Needed: the rear half of a planet carrier for a robot joint, 3,000 a year. Heights z are from the actuator's rear face.

- Output flange: rear face at z 36, with M2.5 threads at radius 13.5 mm, at 60, 180 and 300°.
- Screws: three M2.5 × 10 with button heads, 4.7 mm across and 1.4 mm high.
- Main bearing's inner ring: 35 mm bore, 37.7 mm shoulder, rear face at z 36. A shim in front of it is chosen to leave it 0.01 to 0.03 mm proud of the flange. This part clamps it.
- Three pins of 4 mm at radius 12 mm, at 0, 120 and 240°, ending at z 28.6. They are fixed in the flange.
- Planets: 19.68 mm across, z 31.45 to 35.45, with 0.5 mm washers at both ends.
- Rear bearing: 12 × 18 × 4 mm from z 24.3, inner shoulder 13.8 mm, 133 N radial. Its inner ring is bonded on with retaining compound.
- Sun: 5.92 mm across its tips, passing through the middle; the carrier is lowered over it blind.
- Fixed wall: floor at z 28.1, 40 mm across.
- At 7 N m each planet loads its pin with 194 N, midway between flange and cage. Greased.

Up to half of each pin's load, 97 N, lands here, so the plate is 2.3 mm thick, in 7075-T6. I turn the blank to 37.6 mm and mill three round rooms of 10.4 mm radius for the planets, which clears their tips by 0.56 mm. I also mill out the middle to a radius of 10 mm.

What remains is three posts between the planets, 6.4 mm wide at the screws. Their tips end at z 36 and reach past the 35 mm bore of the main bearing, so the same three screws close the carrier and clamp the inner ring.

The pin holes are 4.02 mm, a sliding fit, because the pins are already fixed in the flange. The plate's front face at z 30.9 leaves 0.1 mm of end play over planet and washers. Screw heads sink 1.4 mm into the rear face and stay clear of the fixed wall.

A hollow journal of 11.98 mm carries the rear bearing, with 0.02 mm of play for the retaining compound that keeps the ring from creeping. Its 6.5 mm bore has a 0.8 mm chamfered mouth, which steers the carrier over the sun before any teeth meet.

The model, in CadQuery:

```python
"""Planet cage. Rear carrier plate; the tips of its three posts clamp the main bearing's inner ring on the flange."""

import math
import cadquery as cq

LEAD_IN = 0.3
EDGE = 0.15
M25_CLEAR = 2.7
PIN_MOUTH_D = 4.5
OUTPUT_R, OUTPUT_ANGLE = 27 / 2, 60
CAGE_BEARING = (12, 18, 4, 13.8, 16.4)  # 6701
CAGE_BEARING_Z = 24.3
BOND_PLAY = 0.02
CAGE_JOURNAL = CAGE_BEARING[0] - BOND_PLAY
MODULE = 0.4
SUN_TEETH = 12
PLANET_TEETH = 48
PLANETS = 3
ORBIT_R = MODULE * (SUN_TEETH + PLANET_TEETH) / 2
GEAR_TOP = 36
PIN_SLIP_D = 4.02
CAGE_D, CAGE_Z, CAGE_FLOOR = 37.6, 28.6, 30.9
CAGE_BORE, CAGE_MOUTH = 6.5, 0.8  # steers the carrier down over the sun before any teeth meet
PLANET_ROOM_R, POST_INNER_R = 10.4, 10
CAGE_SCREW_Z, CAGE_COUNTERBORE_D = 30, 5


def polar(radius, angle):
    return radius * math.cos(math.radians(angle)), radius * math.sin(math.radians(angle))


def circle_of(radius, count, start=0):
    return [polar(radius, start + 360 * k / count) for k in range(count)]


def broken(corners):
    """The (r, z) points of a turned outline; a corner given as (r, z, c) is chamfered by c."""
    points = []
    for k, (r, z, *chamfered) in enumerate(corners):
        if not chamfered:
            points.append((r, z))
            continue
        for other in (corners[k - 1], corners[(k + 1) % len(corners)]):
            share = chamfered[0] / math.dist((r, z), other[:2])
            points.append((r + (other[0] - r) * share, z + (other[1] - z) * share))
    return points


PINS = circle_of(ORBIT_R, PLANETS)
OUTPUT_HOLES = circle_of(OUTPUT_R, PLANETS, OUTPUT_ANGLE)
CAGE_BEARING_TOP = CAGE_BEARING_Z + CAGE_BEARING[2]
CAGE_END_Z = CAGE_BEARING_Z
CAGE_OUTLINE = broken([
    (CAGE_BORE / 2, GEAR_TOP), (CAGE_D / 2, GEAR_TOP, EDGE), (CAGE_D / 2, CAGE_Z, LEAD_IN), (CAGE_BEARING[3] / 2, CAGE_Z),
    (CAGE_BEARING[3] / 2, CAGE_BEARING_TOP), (CAGE_JOURNAL / 2, CAGE_BEARING_TOP), (CAGE_JOURNAL / 2, CAGE_END_Z, LEAD_IN),
    (CAGE_BORE / 2, CAGE_END_Z, CAGE_MOUTH)])

floor = cq.Workplane("XY", origin=(0, 0, CAGE_FLOOR))
underside = cq.Workplane(cq.Plane(origin=(0, 0, CAGE_Z), xDir=(1, 0, 0), normal=(0, 0, -1)))

room = cq.Sketch().circle(POST_INNER_R).push(PINS).circle(PLANET_ROOM_R).reset().clean()

cage = (
    cq.Workplane("XZ")
    .polyline(CAGE_OUTLINE)
    .close()
    .revolve(360, (0, 0, 0), (0, 1, 0))
    .cut(floor.placeSketch(room).extrude(GEAR_TOP - CAGE_FLOOR))
)
cage = cage.copyWorkplane(floor).pushPoints(PINS).cskHole(PIN_SLIP_D, PIN_MOUTH_D, 90)
cage = (
    cage.copyWorkplane(underside)
    .pushPoints([(x, -y) for x, y in OUTPUT_HOLES])  # y runs backwards seen from below
    .cboreHole(M25_CLEAR, CAGE_COUNTERBORE_D, CAGE_SCREW_Z - CAGE_Z)
)

result = cage
```
